A pull-out table runs on two ball slides, and each slide needs a support that stands on the cabinet floor. 600 supports a year, one design for both sides.

Datum: floor level, in the plane of the slide's outer face, at mid-length; u toward the table, v along the travel.

- Slide: 350 long, 35 high, centre 50.5 above the floor. Its M4 screws come from the table side at v = ±155.
- The slide's inner screws, at v = ±100 and the same height, are reached with a key from outside, through the support.
- The floor has M4 studs at u = 22.5, v = ±160, 8.5 high, nutted from above.
- The slides must be set parallel at assembly.
- The cabinet wall is 25.8 mm outside the slide's face, and the floor's turned-up edge 24.3 mm; the table's underside is 30.5 above the floor.
- With the table out and leaned on, the front slide screw carries 140 N down, the rear one 60 N up.

An angle is enough: an upright behind the slide and a foot turned in under the table, where the studs are. I fold it from 1.5 mm DC01, 350 mm long like the slide. The upright is 68 mm high and ends level with the slide's top; the foot is 34 mm wide.

The loads on the slide's screws run up and down in the plane of the upright, where the sheet is stiff. The rear one's 60 N up also bends the foot, over the 19 mm from the upright to the nut's edge: 1140 Nmm on some 38 mm of sheet is about 80 MPa, and DC01 yields at 140 or more. Pressed-in M4 nuts in 5.4 mm holes at v = ±155 give the screws their thread, since the sheet is too thin to tap. They sit on the outer side, within the 24 mm to the wall.

Two 9 mm holes at v = ±100 let the key through. The foot's holes are 6 mm on 4 mm studs, so each bracket can shift 1 mm to bring the slides parallel before the nuts are tightened. All holes are symmetrical about mid-length, so the same piece, turned round, serves the other side.

CAD program (build123d, mm):

```python
"""Slide bracket.

The origin is at floor level and mid-length, in the middle of the foot's width.
x points away from the table, so u = 15.5 - x; y is v, and z is up.
"""

from build123d import *

WIDTH, HEIGHT, FOOT = 400, 635, 10
DEPTH = 380
SHEET, THIN, THICK = 1.5, 1, 2  # every bend has an inside radius of one thickness
FIT, COAT = 0.4, 0.1  # play a side where one folded pan goes over another, and the room that powder takes on a face
TOP, MID, SIDE_X = FOOT + HEIGHT, DEPTH / 2, WIDTH / 2
LENS_Y = MID
CEILING_Z = 466
HATCH, HATCH_Y, HATCH_LAP = (276, 262), 222, 17
STUD_HOLE = 6
SEAM_Z = 448
PORT_X = 176
PORT_Z = 568
PORT_SCREWS = 109
SERVICE_LABEL_Z = 565
DOOR_W = WIDTH
DOOR_T = 20
FACE_Y, DOOR_GAP = DEPTH + THICK, 4.5
LINER_Y = FACE_Y + DOOR_GAP
HINGE_Z = (70, 238, 406)
HINGE_SCREWS = 25
LEAF_T = 4
HINGE_X, HINGE_Y = SIDE_X + LEAF_T, FACE_Y + DOOR_GAP / 2
SWITCH_X = -170
SWITCH_Z = 478
PIN_HOLE = 4.5
TABLE_W, TABLE_D, TABLE_H, TABLE_Z = 320, 280, 104, 42
PAN_Z = TABLE_Z + 58
PAN_H = 30
PAN_STANDOFF = 4
TUBES = 6
TUBE_PITCH = 36
RIDGE_TAB_X = 80
BALLAST = (110, 30, 22)
THERMOSTAT_SCREWS = 24
TABLE_INLET_X = -100
CLIP_X, CLIP_Z, CLIP_SLANT = 0, TABLE_Z + 38, 30
SLIDE_L = 350
SLIDE_T = 12.7
SLIDE_Z = TABLE_Z + 20
RAIL_X, RAIL_FOOT, RAIL_H = TABLE_W / 2 + SLIDE_T + SHEET, 34, 68
PLATE_T = 16
HEAD_COUNTERBORE = (9, 5.4)
HEAD_Z = TOP + PLATE_T
PCB_T = 1.6
BOARD_STANDOFF = 16
BOARD_Y = 2
BOARD_Z = 474
BOARD_HOLES = [(8, 5), (50, 5), (8, 54), (8, 124), (50, 124), (50, 80)]
BAR_Z = 340
BAR_STANDOFF = 6
BAR_HOLES = (-100, 0, 100)
UP, DOWN, RIGHT, LEFT, FRONT, REAR = (0, 0, 1), (0, 0, -1), (1, 0, 0), (-1, 0, 0), (0, 1, 0), (0, -1, 0)
ON = (Align.CENTER, Align.CENTER, Align.MIN)
ONWARD = (Align.CENTER, Align.MIN, Align.MIN)
BOTH = (1, -1)
CUT = Mode.SUBTRACT


def at(x, y, z, normal=UP, along=None):
    """A place whose z axis is normal and whose x axis is along."""
    return Plane((x, y, z), x_dir=along or (FRONT if normal[0] else RIGHT), z_dir=normal).location


def behind(seats, grip):
    """The far side of a joint, where its nut sits."""
    return [seat * Pos(0, 0, -grip) * Rot(180, 0, 0) for seat in seats]


COVER = at(0, HATCH_Y, CEILING_Z - SHEET, DOWN)
GLASS_Z = TABLE_Z + TABLE_H
RAILS = [at(s * (RAIL_X - RAIL_FOOT / 2), MID, FOOT + SHEET, UP, (s, 0, 0)) for s in BOTH]
SLIDES = [at(s * TABLE_W / 2, MID, SLIDE_Z, (s, 0, 0)) for s in BOTH]
TUBE_Y = [LENS_Y + (i - (TUBES - 1) / 2) * TUBE_PITCH for i in range(TUBES)]
RIDGES = [at(0, y + TUBE_PITCH / 2, PAN_Z + THIN) for y in TUBE_Y[:-1]]
BALLASTS = [at(0, y + TUBE_PITCH / 2, PAN_Z, DOWN, LEFT) for y in TUBE_Y[::2]]
TABLE_REAR = LENS_Y - TABLE_D / 2
THERMOSTAT = at(0, LENS_Y + TUBE_PITCH, PAN_Z, DOWN)
CORD_CLIP = at(CLIP_X, TABLE_REAR, CLIP_Z, REAR) * Rot(0, 0, CLIP_SLANT)
CONTROL = at(SIDE_X - BOARD_STANDOFF, BOARD_Y, BOARD_Z, LEFT)
BARS = [at(s * (SIDE_X - BAR_STANDOFF), LENS_Y, BAR_Z, (-s, 0, 0), (0, 0, s)) for s in BOTH]
ROOF_SEATS = [at(x, -SHEET, TOP - 9.5, REAR) for x in (-165, 0)]
CEILING_SEATS = [at(s * 121, -SHEET, SEAM_Z + 6.5, REAR) for s in BOTH]
INLET_SEATS = [at(-135, -SHEET, 560, REAR)]
PORT_SEATS = [at(PORT_X, -SHEET, PORT_Z + s * PORT_SCREWS / 2, REAR) for s in BOTH]
FOOT_SEATS = [at(s * (SIDE_X - 13), y, FOOT - 4, DOWN) for s in BOTH for y in (25, DEPTH - 20)]
RAIL_STUDS = [at(s * (RAIL_X - 24), y, FOOT) for s in BOTH for y in (30, DEPTH - 30)]
COVER_SEATS = [COVER * seat * Pos(0, 0, THIN) for seat in GridLocations(HATCH[0] + HATCH_LAP, HATCH[1] / 2 - 6, 2, 3)]
OUTER_SEATS = [slide * Pos(x, 0, SLIDE_T - 1.5) * Rot(180, 0, 0) for slide in SLIDES for x in (-155, 155)]
INNER_SEATS = [slide * Pos(x, 0, 1.5) for slide in SLIDES for x in (-100, 100)]
PAN_SEATS = [at(s * TABLE_W / 2, LENS_Y + k * 2 * TUBE_PITCH, PAN_Z + PAN_H / 2, (s, 0, 0)) for s in BOTH for k in BOTH]
FRAME_SEATS = [at(s * (TABLE_W / 2 + FIT + THIN), LENS_Y + k * 50, GLASS_Z - 10, (s, 0, 0)) for s in BOTH for k in BOTH]
RIDGE_SEATS = [ridge * Pos(s * RIDGE_TAB_X, s * TUBE_PITCH / 2, THIN) for ridge in RIDGES for s in BOTH]
BALLAST_SEATS = [ballast * Pos(s * (BALLAST[0] / 2 + 5), 0, 2) for ballast in BALLASTS for s in BOTH]
THERMOSTAT_SEATS, CLIP_SEATS = [THERMOSTAT * Pos(s * THERMOSTAT_SCREWS / 2, 0, THIN) for s in BOTH], [CORD_CLIP * Pos(0, 0, SHEET)]
JAMB_SEATS, LEAF_SEATS = ([at(HINGE_X, HINGE_Y + way * HINGE_SCREWS / 2, z + s * HINGE_SCREWS / 2, RIGHT) for z in HINGE_Z for s in BOTH]
                          for way in (-1, 1))
LINER_SEATS = [at(-DOOR_W / 2, LINER_Y + DOOR_T / 2, z, LEFT) for z in HINGE_Z]
HEAD_SEATS = [at(x, y, HEAD_Z - HEAD_COUNTERBORE[1]) for x, y in ((-108, 102), (-108, 220), (48, 170), (48, 220))]
BOARD_SEATS = [CONTROL * Pos(u, -v, PCB_T) for u, v in BOARD_HOLES]
BAR_SEATS = [bar * Pos(0, y, PCB_T) for bar in BARS for y in BAR_HOLES]
JAMB_STUDS = [at(s * (SIDE_X - 12), FACE_Y, z, REAR) for s in BOTH for z in (100, 250, 400, 590)]
ARCH_STUDS, LINTEL_STUDS, SILL_STUDS = ([at(s * x, FACE_Y, z, REAR) for s in BOTH] for x, z in ((70, TOP - 9.5), (90, CEILING_Z - 14), (90, FOOT + 14)))
FRONT_STUDS = JAMB_STUDS + ARCH_STUDS + LINTEL_STUDS + SILL_STUDS
BONDS = {**{f"to {name}": (at(x, y, CEILING_Z - SHEET), SHEET)
            for name, x, y in (("inlet", -105, 30), ("table", 50, 30), ("panel", -40, 30), ("front", 170, 310))},
         "to door": (at(SIDE_X, 335, 390, LEFT), SHEET), "door": (at(150, LINER_Y + SHEET, 280, REAR, UP), SHEET),
         "panel": (at(0, -SHEET, SERVICE_LABEL_Z, FRONT, LEFT), SHEET), "front": (at(50, FACE_Y, 490, REAR), THICK),
         "table": (at(TABLE_INLET_X - 25, LENS_Y - 2 * TUBE_PITCH + 22, TABLE_Z), SHEET), "pan": (at(-110, LENS_Y - TUBE_PITCH, PAN_Z + THIN, DOWN), THIN)}
EARTH_STUDS = {name: stud for name, (stud, t) in BONDS.items()}
CEILING_BONDS = list(BONDS)[:4]
CLINCH_HOLE = {"Clinch nut M4": 5.4, "Clinch nut M3": 4.2, "Stud": 4, "Earth stud": 4, "Board standoff": 4.2, "Bar standoff": 4.2,
               "Pan standoff": 7.1, "Door pin": PIN_HOLE}
BAR_FEET = [seat * Pos(0, 0, -PCB_T - BAR_STANDOFF) for seat in BAR_SEATS]
PRESSED = {
    "Right side-1": {"Earth stud": [EARTH_STUDS["to door"]], "Bar standoff": BAR_FEET[:3],
                     "Board standoff": [seat * Pos(0, 0, -PCB_T - BOARD_STANDOFF) for seat in BOARD_SEATS]},
    "Left side-1": {"Bar standoff": BAR_FEET[3:]},
    "Floor-1": {"Clinch nut M4": behind(FOOT_SEATS, 4 + SHEET), "Stud": RAIL_STUDS},
    "Roof-1": {"Clinch nut M4": behind(ROOF_SEATS, 2 * SHEET) + behind(HEAD_SEATS, PLATE_T - HEAD_COUNTERBORE[1] + SHEET)},
    "Service panel-1": {"Earth stud": [EARTH_STUDS["panel"]]},
    "Ceiling-1": {"Clinch nut M4": behind(CEILING_SEATS, 2 * SHEET) + behind(COVER_SEATS, THIN + SHEET),
                  "Earth stud": [EARTH_STUDS[name] for name in CEILING_BONDS]},
    "Inlet plate-1": {"Clinch nut M4": behind(INLET_SEATS, 2 * SHEET)},
    "Connector plate-1": {"Clinch nut M3": behind(PORT_SEATS, 2 * SHEET)},
    "Front panel-1": {"Stud": FRONT_STUDS, "Earth stud": [EARTH_STUDS["front"]]},
    "Door liner-1": {"Clinch nut M4": behind(LEAF_SEATS, LEAF_T + THIN + FIT + SHEET) + behind(LINER_SEATS, THIN + FIT + SHEET),
                     "Earth stud": [EARTH_STUDS["door"]], "Door pin": [at(SWITCH_X, LINER_Y + SHEET, SWITCH_Z, REAR)]},
    "Slide bracket-1": {"Clinch nut M4": behind(OUTER_SEATS[:2], 1.5 + SHEET)},
    "Slide bracket-2": {"Clinch nut M4": behind(OUTER_SEATS[2:], 1.5 + SHEET)},
    "Table housing-1": {"Clinch nut M4": behind(INNER_SEATS, 1.5 + SHEET) + behind(FRAME_SEATS, THIN + FIT + SHEET) + behind(CLIP_SEATS, 2 * SHEET),
                        "Earth stud": [EARTH_STUDS["table"]]},
    "Lamp pan-1": {"Pan standoff": [seat * Pos(0, 0, -SHEET - COAT - PAN_STANDOFF) for seat in PAN_SEATS], "Earth stud": [EARTH_STUDS["pan"]],
                   "Clinch nut M3": behind(RIDGE_SEATS + THERMOSTAT_SEATS, 2 * THIN) + behind(BALLAST_SEATS, 2 + THIN)}}


def holes(home, places, d, reach=6):
    """Round holes through the piece that stands at home."""
    with Locations(*[home.inverse() * place for place in places]):
        Cylinder(d / 2, 2 * reach, mode=CUT)


def clinch_holes(home, sheet):
    for fastener, places in PRESSED[sheet].items():
        holes(home, places, CLINCH_HOLE[fastener], 2)


def bend(length, t, angle=90):
    """The curved metal of a bend that starts on the x axis and runs toward +y."""
    with BuildPart() as curve:
        with BuildSketch(Plane.XZ):
            Rectangle(length, t, align=(Align.CENTER, Align.MIN))
        revolve(axis=Axis((0, 0, 2 * t), RIGHT), revolution_arc=angle)
    return curve.part


def past_bend(t, angle=90):
    return Pos(0, 0, 2 * t) * Rot(angle, 0, 0) * Pos(0, 0, -2 * t)


def tray(w, d, t, **flanges):
    """A sheet of w x d outside, with flanges (height, length) folded up at its edges N, S, E and W."""
    lost = {side: 2 * t * (side in flanges) for side in "NSEW"}
    flat_w, flat_d = w - lost["E"] - lost["W"], d - lost["N"] - lost["S"]
    with BuildPart() as sheet:
        with Locations(((lost["W"] - lost["E"]) / 2, (lost["S"] - lost["N"]) / 2)):
            Box(flat_w, flat_d, t, align=ON)
        for side, (height, length) in flanges.items():
            reach, span = (d, flat_w) if side in "NS" else (w, flat_d)
            edge = Rot(0, 0, 90 * "NWSE".index(side)) * Pos(0, reach / 2 - 2 * t)
            add(edge * bend(min(length, span), t))
            with Locations(edge * past_bend(t)):
                Box(length, height - 2 * t, t, align=ONWARD)
    return sheet.part


with BuildPart() as bracket:
    add(tray(RAIL_FOOT, SLIDE_L, SHEET, E=(RAIL_H, SLIDE_L)))
    holes(RAILS[0], INNER_SEATS[:2], 9, 15)  # for the key
    holes(RAILS[0], RAIL_STUDS[:2], STUD_HOLE)  # play to set the slides parallel
    clinch_holes(RAILS[0], "Slide bracket-1")

result = bracket.part
```
